Design the hand-turned body that selects full beam, thin beam or none at the front of a laser head. Lengths are from the front face of its fixed bush, radii from the bush's axis.

The bush has a 25 mm bore and is 17 mm long. A 4 mm ball in its front face, 17 mm above the axis, presses forward with 7.3 N. The beam, up to 6.5 mm wide, passes 5.6 mm above the axis.

The body carries a bonded disc, 33.5 mm across and 1.5 mm thick, with a 23.5 mm wide ear reaching 18.5 mm radius. The ear points away from one of three settings, 120° apart. Each setting must stay put and take 0.05 to 0.3 N m to leave.

Room: 34 mm ahead, 22.8 mm behind, and 25 mm radius over the first 1.7 mm ahead. It must not pull out, even at 15 g. Bare fingers, clean room air, 0 to 40 °C. Yearly need: 1,000.

Almost every surface is round about one axis, so this is a turned part in 6061, with a notch and dimples milled afterwards. Hard anodising protects the soft aluminium where the ball runs.

- **Journal:** 24.85 mm in the 25 mm bore. A groove for a 1.2 mm retaining ring leaves 0.3 mm end play over the 17 mm bush.
- **Clicks:** three conical dimples, 2.6 mm wide, at 17 mm radius. The ball rests on their rims at 40.5°, so leaving one takes 7.3 N × tan 40.5° × 17 mm = 0.11 N m before friction.
- **Bore:** 20 mm. The widest beam reaches 5.6 + 3.25 = 8.85 mm from the axis, which leaves 1.15 mm.
- **Grip:** 46 mm across and 4 mm wide, 2 mm clear of the recess. Its edges are chamfered 0.5 mm for the fingers.
- **Disc seat:** 34 mm across and 2 mm deep, so the disc lies 0.5 mm below the rim. One 24 mm notch, 3.5 mm deep, cuts the rim opposite a dimple and takes the ear. A second notch, in line with that dimple, would take the ear too, which would set the disc's holes 60° off the clicks and let part of the beam through at the closed setting. So the rim is whole there: its inside stands at 17 mm radius, and the ear, reaching 18.5 mm, can't drop in.

The model, in CadQuery:

```python
"""Turret. Its z = 0 is the grip's back face, up to 0.3 mm ahead of the bush's front face; z points ahead, y up."""

from math import cos, radians, sin
import cadquery as cq

TURRET_D = 38
TURRET_LENGTH = 21
NOTCH = 24
NOTCH_DEPTH = 3.5
DISC_D = 34
DISC_SINK = 2
STEP = 120
GRIP_D, GRIP_WIDTH, JOURNAL, JOURNAL_LENGTH, TURRET_BORE = 46, 4, 25, 21, 20
BUSH_LENGTH = 17
END_PLAY = 0.2
CLIP_GROOVE_D = 23.9
CLIP_GROOVE = 1.3
BALL_TRACK = 17
DIMPLE_D = 2.6


def station(k, radius):
    """The place on the turret that stands on top at the k-th click."""
    return -radius * sin(radians(k * STEP)), radius * cos(radians(k * STEP))


def turned(outside, inside):
    """A round piece from its outside and its bore, both as (diameter, z) from the same end."""
    points = [(d / 2, z) for d, z in outside + inside[::-1]]
    return cq.Workplane("XZ").polyline(points).close().revolve(360, (0, 0, 0), (0, 1, 0))


GROOVE_Z = -END_PLAY - BUSH_LENGTH
JOURNAL_D = JOURNAL - 0.15
TURRET_BACK = [(JOURNAL_D - 1.6, -JOURNAL_LENGTH), (JOURNAL_D, 0.8 - JOURNAL_LENGTH), (JOURNAL_D, 0), (GRIP_D - 1, 0), (GRIP_D, 0.5)]
TURRET_NOSE = [(GRIP_D, GRIP_WIDTH - 0.5), (GRIP_D - 1, GRIP_WIDTH), (TURRET_D, GRIP_WIDTH), (TURRET_D, TURRET_LENGTH - 0.5), (TURRET_D - 1, TURRET_LENGTH)]
DISC_SEAT = TURRET_LENGTH - DISC_SINK
NOTCH_INNER, NOTCH_OUTER = 12.5, 24
NOTCH_Y = (NOTCH_INNER + NOTCH_OUTER) / 2
TURRET_INSIDE = [(TURRET_BORE, -JOURNAL_LENGTH), (TURRET_BORE, DISC_SEAT), (DISC_D, DISC_SEAT), (DISC_D, TURRET_LENGTH - 0.3), (DISC_D + 0.6, TURRET_LENGTH)]

clip_groove = (
    cq.Workplane("XY", origin=(0, 0, GROOVE_Z - CLIP_GROOVE))
    .circle(GRIP_D / 2)
    .circle(CLIP_GROOVE_D / 2)
    .extrude(CLIP_GROOVE)
)
# Slot and notch cut the rim on one side only, so that the disc's ear fits only one way
slot = cq.Workplane("XY", origin=(0, -GRIP_D / 2, DISC_SEAT)).box(NOTCH, GRIP_D / 2, DISC_SINK, centered=(True, False, False))
notch = (
    cq.Workplane("XY", origin=(0, 0, TURRET_LENGTH - NOTCH_DEPTH))
    .pushPoints([(0, -NOTCH_Y)])
    .rect(NOTCH, NOTCH_OUTER - NOTCH_INNER)
    .extrude(NOTCH_DEPTH)
    .edges("|Z")
    .fillet(3.5)
)
dimple = cq.Solid.makeCone(DIMPLE_D / 2, 0, DIMPLE_D / 2)
dimples = (
    cq.Workplane("XY")
    .pushPoints([station(k, BALL_TRACK) for k in range(3)])
    .eachpoint(lambda loc: dimple.moved(loc))
)

# The knurl on its grip is not drawn
result = (
    turned(TURRET_BACK + TURRET_NOSE, TURRET_INSIDE)
    .cut(clip_groove)
    .cut(slot)
    .cut(notch)
    .cut(dimples)
)
```
